A reel of stretch film stands upright on a turning spindle. The hub is the fixed part below, which holds the spindle's bearings. Heights are from the top of the steel base plate.

- Base plate: 6 mm thick, with a 30 mm hole on the axis and three 5.5 mm holes on a 47 mm circle, for M5 screws from below.
- Two ball bearings, 17 x 35 x 10 mm, sit at 0 to 10 and 24 to 34 mm.
- A brake ring, 57 mm outside and 43 mm inside, lies on the hub's top at 34 mm. A spring presses on it with 350 N; the drag is 2.6 N m.
- The turning reel seat surrounds the hub: 62 mm inside, lower edge at 10 mm.
- Film pulls sideways with up to 70 N, 278 mm up; the reel weighs 16 kg.
- 200 a year.

Everything here is round and on one axis, so the hub is turned. 6061 aluminium cuts fast and needs no coating beside the brake.

The side pull sets the bearing load: 70 N x 273 mm over 24 mm between bearing centres puts about 800 N on the upper one, well within its rating. Both seats are 34.98 mm and grip the outer rings. The 30 mm bore between them leaves a shoulder for each.

The body is 58 mm across. It carries the whole 57 mm brake ring and keeps 2 mm from the turning seat around it. At the foot a flange, 76 mm wide and 8 mm high, spreads the tilting load on the base plate; it too ends 2 mm below the seat.

Three M5 threads go 14 mm deep from below and stay blind, so no chips reach the brake. On the 47 mm circle they leave about 3.5 mm of metal to the bearing seat and 3 mm to the outside.

CAD program (CadQuery, mm):

```python
"""Reel hub."""

import math
import cadquery as cq

BEARINGS = {6201: (12, 18.4, 32, 10), 6003: (17, 22.8, 35, 10), 6204: (20, 28.6, 47, 14), 6206: (30, 40.2, 62, 16)}  # bore, inner ring, outside, width
GRIP_FIT = 0.02


def polar(radius, degrees, centre=(0, 0)):
    return centre[0] + radius * math.cos(math.radians(degrees)), centre[1] + radius * math.sin(math.radians(degrees))


def ring(diameter, count, start=0, centre=(0, 0)):
    return [polar(diameter / 2, start + 360 * k / count, centre) for k in range(count)]


REEL_HUB_H = 34
REEL_HUB_SCREWS = ring(47, 3, 90)
REEL_HUB_TAP = 14


def bearing_seat(size):
    """Bore and depth that a housing gives it."""
    return BEARINGS[size][2] - GRIP_FIT, BEARINGS[size][3]


seat, width = bearing_seat(6003)
hub = (
    cq.Workplane("XY")
    .circle(76 / 2)
    .extrude(8)
    .edges("%CIRCLE")
    .chamfer(0.5)
    .faces(">Z")
    .workplane(origin=(0, 0, 8))
    .circle(58 / 2)
    .extrude(REEL_HUB_H - 8)
    .faces(">Z")
    .edges()
    .chamfer(0.5)
)
hub = (
    hub.faces(">Z")
    .workplane(origin=(0, 0, REEL_HUB_H))
    .cboreHole(30, seat, width)
    .faces("<Z")
    .workplane(origin=(0, 0, 0))
    .hole(seat, width)
    .faces("<Z or >Z")
    .edges(cq.selectors.RadiusNthSelector(0))
    .chamfer(0.5)
)
screws = cq.Workplane("XY").pushPoints(REEL_HUB_SCREWS).circle(5 / 2).extrude(REEL_HUB_TAP)

result = hub.cut(screws)
```
